A hand shear for saw blades is to stand beside the front corner of a machine's column. Design what carries it.

Datum: the lever's axis, in the plane of the cut. Dimensions are backwards and up.

- Column: its front is 43 back, and its side face lies 10 mm to the right of the plane of the cut, parallel to it. Behind the sheet sits a pad with M8 threads at 65 and 95 back, both 76 down.
- Shear body: its right face lies in the plane of the cut. It is 50 wide, centred on the axis, and reaches 86 down. Two M6 x 30 screws come through its 22 mm thickness from the left, at 12 in front and 12 back, 76 down.
- The lower knife's edge is 45 down. Blades, 0.65 thick, are laid across it, so nothing may stand higher there.
- The upper knife moves just to the right of the plane of the cut. It is 7.5 thick and reaches from 14 in front to 14 back. At the end of its stroke its lowest corner is 48.2 down.

The operator pulls with 100 N, 165 mm from the axis, from upright to level towards him. Cutting forces stay inside the body. 400 a year.

Column face and shear body are parallel and 10 mm apart, so a flat plate 10 mm thick fills the gap exactly. No bends or spacers are needed.

With the lever level, 100 N acts 165 mm in front of the axis. At the first column screw that makes 100 x (165 + 65) = 23 N m. The plate is 50 mm high, and through the 9 mm hole the stress is about 6 MPa. The two M8 screws, 30 mm apart, take about 0.8 kN each from this moment.

The top edge lies 49 mm down, 4 mm below the lower knife's edge, so a blade passes freely over it. The upper knife comes down over the plate and stops 0.8 mm above it, which leaves room for the cut end of a 0.65 mm blade. The top edge must therefore not be raised. The plate runs from 35 mm in front of the axis to 110 mm behind it, which covers the body and leaves 15 mm beyond the last screw.

The M6 threads are in the plate itself: 8 mm of each screw engages in its 10 mm.

It is laser cut from S235, drilled and tapped in a jig, deburred and powder coated.

The model, in CadQuery:

```python
"""Shear bracket."""

import cadquery as cq

CLEAR = {3: 3.4, 4: 4.5, 5: 5.5, 6: 6.6, 8: 9, 10: 11, 12: 13, 16: 17}
SHEAR_BRACKET_T = 10
SHEAR_EDGE = -45
SHEAR_FIXINGS = [(65, -76), (95, -76)]
SHEAR_BODY_HOLES = [(-12, -76), (12, -76)]


def between(u0, u1, v0, v1):
    return [(u0, v0), (u1, v0), (u1, v1), (u0, v1)]


bracket = (
    cq.Workplane("XZ")
    .polyline(between(-35, 110, -99, SHEAR_EDGE - 4))
    .close()
    .extrude(SHEAR_BRACKET_T)
    .edges("|Y")
    .fillet(2)
)
bracket = bracket.cut(
    cq.Workplane("XZ")
    .pushPoints(SHEAR_FIXINGS)
    .circle(CLEAR[8] / 2)
    .pushPoints(SHEAR_BODY_HOLES)
    .circle(6 / 2)
    .extrude(SHEAR_BRACKET_T)
)

result = bracket
```
